- The face to which a robot's tools are bolted; they are changed often. One per robot, 300 a year.
- Tool side, to ISO 9409-1-40-4-M6: rim 50 h8, recess 25 H7, four M6 threads and a 6 H7 dowel hole on a 40 mm circle.
- Robot side: a reducer's output, 36 mm across, with six M4 threads on a 17 mm circle. It stands 5 mm proud of a fixed housing, which the flange mustn't touch. Its middle is open to the grease, and an O-ring in its face, 9 x 1.5 mm, seals against the flange.
- The tool face lies 14 mm ahead of the output's face.
- The tool's own spigot enters the recess by 3 mm, so screw heads have to stay below it.
- Peak torque 23 N m.
- Exposed to fume and spatter; the face can't be painted.

Threads that are used often and a dowel that must stay tight call for steel, so the flange is turned from C45, then drilled, tapped and reamed. A chemical nickel coat, 5 µm thick, resists rust. It takes 10 µm off a bore, and the dowel hole's H7 is only 12 µm wide, so recess and dowel hole are cut 10 µm larger and the rim 10 µm smaller: the brief's fits hold after coating.

Behind, a 3 mm deep skirt centres on the reducer's output and stops 2 mm short of the fixed housing. Its bore too is cut 10 µm larger, for the coat.

The standard's recess also hides the reducer screws. Their heads reach 24 mm across, inside the 25 mm bore. The recess is 10 mm deep and leaves a 4 mm web under the heads. The web has no hole in the middle, so it keeps the reducer's grease in. Above them 6 mm stays free, and the tool's spigot uses 3.

At 23 N m the six M4 screws hold by friction: 23 / 0.0085 / 0.15 / 6 = 3.0 kN each, or about 340 MPa, which class 12.9 allows.

The M6 threads are 9 mm deep and stay blind. A small notch in the rim marks zero.

CAD program (CadQuery, mm):

```python
"""Tool flange."""

import cadquery as cq

FLANGE_X = 110
LEAD_IN = 0.5
MARK_W, MARK_L = 3, 6  # each axis has a pair of notches, into which one gauge blade drops at its zero
PITCH = {6: 1}
CLEAR = {4: 4.5}
WAVE_J6 = dict(plate=8, output=36, face=36, out_pcd=17, out_screw=4)
WAVE_OUT_SCREWS = 6
OUTPUT_SPIGOT = 3
WRIST_X = (-53, 52)
J6_SEAT_X = WRIST_X[1] + WAVE_J6["plate"]
FLANGE_D, FLANGE_PCD, FLANGE_RECESS, DOWEL_D = 50, 40, (25, 10), 6  # ISO 9409-1-40-4-M6
FLANGE_T = FLANGE_X - J6_SEAT_X - WAVE_J6["face"]
TOOL_SCREW, TOOL_DEPTH = 6, 9
DOWEL_DEPTH = 6

# a notch in a rim, from its floor's radius out into the open
MARK_FLOOR = FLANGE_D / 2 - 2
MARK_SLOT = 5 + MARK_W / 2

notch = (
    cq.Workplane("XY", origin=(0, 0, -OUTPUT_SPIGOT))
    .center(-(MARK_FLOOR + MARK_SLOT / 2), 0)
    .slot2D(MARK_SLOT, MARK_W)
    .extrude(MARK_L)
)

# the disc, with the tool's recess above the web and the reducer's seat below
flange = (
    cq.Workplane("XY", origin=(0, 0, -OUTPUT_SPIGOT))
    .circle(FLANGE_D / 2)
    .extrude(OUTPUT_SPIGOT + FLANGE_T)
    .faces(">Z").workplane()
    .hole(*FLANGE_RECESS)
    .faces("<Z").workplane()
    .hole(WAVE_J6["output"], OUTPUT_SPIGOT)
    .faces("<Z or >Z").edges()
    .chamfer(LEAD_IN)
)

# tool threads, dowel and reducer screws
flange = (
    flange.faces(">Z").workplane()
    .polarArray(FLANGE_PCD / 2, 45, 360, 4)
    .cboreHole(TOOL_SCREW - PITCH[TOOL_SCREW], TOOL_SCREW, TOOL_DEPTH, TOOL_DEPTH + 2 * PITCH[TOOL_SCREW])
    .faces(">Z").workplane()
    .pushPoints([(0, FLANGE_PCD / 2)])
    .hole(DOWEL_D, DOWEL_DEPTH)
    .faces(">Z").workplane(offset=-FLANGE_RECESS[1])
    .polarArray(WAVE_J6["out_pcd"] / 2, 180 / WAVE_OUT_SCREWS, 360, WAVE_OUT_SCREWS)
    .hole(CLEAR[WAVE_J6["out_screw"]])
)

result = flange.cut(notch)
```
